Inside a saw's carriage, a level member on each side of the beam rests on two slide shoes and carries the carriage. One part, turned round, serves both sides: 120 a year.

Measure x from the carriage's middle, y from the beam's, z from the shoes' tops.

- Shoes: 200 x 60 mm at x ±220, y 100. Each has a 2 mm shim above it, changed for wear, and the shims' seats must be level with each other.
- Carriage side walls: x ±325. End wall: y 310.
- Two 102 mm guide tubes pass through at x ±175, y 248 and are fixed here.
- On one side, 70 mm tubes move up and down at x ±274, y 258.
- An oil trough's rim is at z −4, a cover's lip at z +24, and the cover's web at y 60.

The load is 7 kN, shared by the shoes.

The slot between rim and lip is 28 mm high, which suggests a flat plate. I use 20 mm S235, with 4 mm free above and below. It measures 650 x 246 mm and stops 4 mm short of the cover's web.

It is laser-cut and welded to the walls and guides. Then a 62 mm lane is milled 2 mm deep along the underside, so both shims sit in one plane whatever the welding did. Four 6.6 mm holes hold the plate down on the mill.

The guides pass 102.2 mm holes. The moving tubes pass 76 mm holes with 3 mm all round, which leaves a 10 mm web between the two. Eight-millimetre threads, two over each shoe, take its screws.

A shoe's 3.5 kN acts 97 mm from the guide. On a strip 200 mm wide that is about 25 MPa.

CAD program (OpenSCAD, mm):

```openscad
// Carriage ledge.

$fn = 192;
eps = 0.01;

SHIM_T = 2;
TOOLING_D = 6.6;  // holes that hold a plate down on the mill

// Each value with both signs.
function both(v) = [-v, v];

function grid(us, vs) = [for (u = us, v = vs) [u, v]];

PLATE_T = 20;
WAY_W = 60;
SHOE_W = WAY_W;
SHOE_HOLES = both(70);
BEAM_WAY_Y = 100;
CARRIAGE_W = 680;
CARRIAGE_D = 636;
CARRIAGE_SIDE_T = 15;
CARRIAGE_WALL_T = 8;
CARRIAGE_IN_W = CARRIAGE_W - 2 * CARRIAGE_SIDE_T;
CARRIAGE_IN_D = CARRIAGE_D - 2 * CARRIAGE_WALL_T;
CARRIAGE_SHOE_X = 220;
LEDGE_Y = 64;
COLUMN_X = 175;
COLUMN_Y = 248;
GUIDE_D = 102;
LIFT_RAM = [274, -258];
BOOT = [70, 3, 430];

// Through holes of diameter d in a plate of thickness t. Those at a thread's major diameter are tapped.
module drill(spots, d, t) {
    for (p = spots)
        translate([p[0], p[1], -eps])
            cylinder(d = d, h = t + 2 * eps);
}

// Groove along x, open at the ends and below.
module bed(length, y, width, depth) {
    translate([-length / 2 - eps, y - width / 2, -eps])
        cube([length + 2 * eps, width, depth + eps]);
}

SHIM_SEAT_W = SHOE_W + 2;
LEDGE_TOOLING = grid(concat(both(70), both(260)), [165]);
GUIDE_HOLE = GUIDE_D + 0.2;
BOOT_HOLE = BOOT[0] + 6;

// A level plate across one leg of the carriage, with holes for two guides and two lift cylinders.
module carriage_deck(edge, t, taps, d) {
    difference() {
        translate([-CARRIAGE_IN_W / 2, edge, 0])
            cube([CARRIAGE_IN_W, CARRIAGE_IN_D / 2 - edge, t]);
        drill(grid(both(COLUMN_X), [COLUMN_Y]), GUIDE_HOLE, t);
        drill(grid(both(LIFT_RAM[0]), [-LIFT_RAM[1]]), BOOT_HOLE, t);
        drill(taps, d, t);
    }
}

milled = true;

difference() {
    carriage_deck(
        LEDGE_Y, PLATE_T,
        grid([for (x = both(CARRIAGE_SHOE_X), h = SHOE_HOLES) x + h], [BEAM_WAY_Y]), 8
    );
    drill(LEDGE_TOOLING, TOOLING_D, PLATE_T);
    if (milled)
        bed(CARRIAGE_IN_W, BEAM_WAY_Y, SHIM_SEAT_W, SHIM_T);
}
```
